An emergency stop box has to sit beside a post, because the post is too narrow to carry it. Design the part between them. The datum is the button's axis and the post's front face.

- Post: aluminium T-slot profile 20 mm wide, upright, its middle 33 mm to one side of the button. Its slot takes M5 nuts at any height.
- Box: 68 x 74 mm, 52 mm deep, centred on the button, with M4 threads in its back at 12 mm away from the post, ±22 mm in height. Its cable leaves downward.
- One box in two is 44 mm longer on the side away from the post and has a second button there.
- A palm may strike the stop with 200 N.
- The box is fitted first and must stay shut while the station is mounted.
- Outdoors, people brush past. 48 a year.

Because the station is mounted with its box shut, the post screws must lie outside the box's outline. I put them 46 mm above and below the button; the box ends at 37 mm, so a 9.5 mm screw head clears it by 4 mm. The box's own screws enter from behind, where the plate hangs free beside the post and their heads have room.

One flat piece does this: 3.04 mm 5052 aluminium, laser-cut, tumbled and powder-coated. Next to the post it is 113 mm tall and ends flush with the post's outer edge. Behind the box's far side it shrinks to 64 mm and stays hidden there.

A 200 N blow acts 23 mm from the post's edge and makes 4.6 N m. Over the 90 mm section there, that is 33 MPa, low enough for the longer box too. The corners are rounded by 3 mm, since people brush past.

The part in CadQuery (millimetres):

```python
"""Stop plate."""

import cadquery as cq


def both(half, about=0):
    return about - half, about + half


def grid(us, vs):
    return [(u, v) for u in us for v in vs]


BRACKET_SHEET = 3.04
CLEAR = {2: 2.4, 2.5: 2.9, 3: 3.4, 4: 4.5, 5: 5.5, 6: 6.6, 8: 9, 10: 11}
PROFILE = 20
BAY_HALF = 195
POST_X = BAY_HALF - PROFILE / 2
STOP_BOX_AT = (152, 800)
STOP_BOX_SCREWS = grid([-12], both(22))
STOP_PLATE_SCREWS = grid([POST_X - STOP_BOX_AT[0]], both(46))

plate = (
    cq.Workplane("XY")
    .polyline([(-30, -32), (22, -32), (22, -55), (43, -55), (43, 58), (-8, 58), (-8, 32), (-30, 32)])
    .close()
    .extrude(BRACKET_SHEET)
    .edges("|Z")
    .fillet(3)
    .faces(">Z")
    .workplane(origin=(0, 0, 0))
    .pushPoints(STOP_PLATE_SCREWS)
    .hole(CLEAR[5])
    .pushPoints(STOP_BOX_SCREWS)
    .hole(CLEAR[4])
)

result = plate
```
